Background: in a desktop robot moved by students, six links join three arms to a platform. Each link runs between two steel balls and must come off in a yank and go back on by hand.

- Balls: 6.35 mm, centres 152 mm apart.
- Each ball sits in the edge of a 3.6 mm plate, held from left and right by jaws 5.1 mm apart. Only the two directions square to that are free to grip.
- Behind each ball the plate has an 11 mm round opening, centred 6.3 mm from the ball's centre.
- The link swings widely in its own plane and leans up to 40° sideways, with no play.
- Ordinary handling puts up to 11 N along it, push or pull. It must let go well before 29 N, when the ball would leave its plate.
- Dry, unlubricated, indoors.
- Six a year.

Both ends must spring, so I print the strut flat and solid in ABS, with the prongs bending along the layers. Fine layers keep the sockets round.

The bar is 7 × 3.6 mm. As a pin-ended column 152 mm long it buckles at about 26 N, over twice the 11 N push. The 3.6 mm thickness also lets a prong pass between the jaws and through the round opening.

Each fork holds its ball in two spherical cups, set 0.1 mm a side closer than the ball to take out play. A lip 0.3 mm further in keeps it there. I estimate release at 13 N, to be proved on a test print.

The prongs must open 0.4 mm each without cracking. The slot therefore runs back to 10 mm behind the ball and widens to 9 mm near it, so the whole prong bends. That width also makes room for the jaws when the strut leans.

The part in build123d (millimetres):

```python
"""Strut. A flat bar with a springy fork at each end. The origin is midway between the sockets."""

from math import radians, sqrt, tan
from build123d import *

strut_length = 152
ball_d = 6.35
lip_land, lip_lead = 0.3, 20  # a socket's lip, and the degrees at which its mouth opens
strut_w, strut_t = 7, 3.6
fork_w, fork_wide_back = 16, 4  # the claw before its corners are rounded, and how far behind the ball it is widest
fork_length = 16
fork_reach, fork_tip_w = 2.4, 10  # how far the prongs reach past the ball's centre, and their width there
fork_corner_r = 3
prong_gap, prong_chamfer = 4.8, 0.6
fork_slot_depth, fork_slot_r = 8, 2  # the slot lets the prongs spring
fork_relief_w, fork_relief_back = 9, 3.8  # room for the jaws when the strut leans
socket_grip, socket_catch = 0.1, 0.3  # a side
sides = (1, -1)


def both_sides(half):
    """The corners of an outline that is symmetric about the x axis."""
    return [(x, -y) for x, y in half] + half[::-1]


def socket(grip, catch):
    """Two spherical cups that face each other along y, each drawn in by the grip.
    The ball comes in from +x, through a funnel and over a lip that stands in by the catch."""
    lip_r = ball_d / 2 - catch
    lip_end = sqrt((ball_d / 2) ** 2 - lip_r**2) + lip_land
    with BuildPart() as seat:
        with BuildSketch():
            Circle(ball_d / 2)
            Polygon((0, 0), (lip_end + lip_r, 0), (lip_end + lip_r, lip_r * (1 + tan(radians(lip_lead)))), (lip_end, lip_r), (0, lip_r), align=None)
            split(bisect_by=Plane.XZ, keep=Keep.BOTTOM)
        revolve(axis=Axis.X)
    with BuildPart() as cups:
        with Locations((0, -grip)):
            add(seat.part)
        split(bisect_by=Plane.XZ, keep=Keep.BOTTOM)
        mirror(about=Plane.XZ)
    return cups.part


ball_x = strut_length / 2
relief = [(ball_x - fork_relief_back, side * (fork_relief_w / 2 - fork_slot_r)) for side in sides]
with BuildSketch() as slot:
    with Locations((ball_x - fork_slot_depth, 0), *relief):
        Circle(fork_slot_r)
    make_hull()
    with Locations((ball_x, 0)):
        Rectangle(2 * fork_relief_back, prong_gap)
with BuildPart() as strut:
    with BuildSketch() as bar:
        half = [(0, strut_w / 2), (ball_x - fork_length, strut_w / 2), (ball_x - fork_wide_back, fork_w / 2), (ball_x + fork_reach, fork_tip_w / 2)]
        Polygon(*both_sides(half), align=None)
        fillet([corner for group in bar.vertices().group_by(Axis.X)[1:3] for corner in group], fork_corner_r)
        add(slot.sketch, mode=Mode.SUBTRACT)
    extrude(amount=strut_t / 2, both=True)
    chamfer(strut.edges().filter_by(Axis.X).group_by(Axis.X)[-1], prong_chamfer)
    with Locations((ball_x, 0)):
        add(socket(socket_grip, socket_catch), mode=Mode.SUBTRACT)
    mirror(about=Plane.YZ)

result = strut.part
```
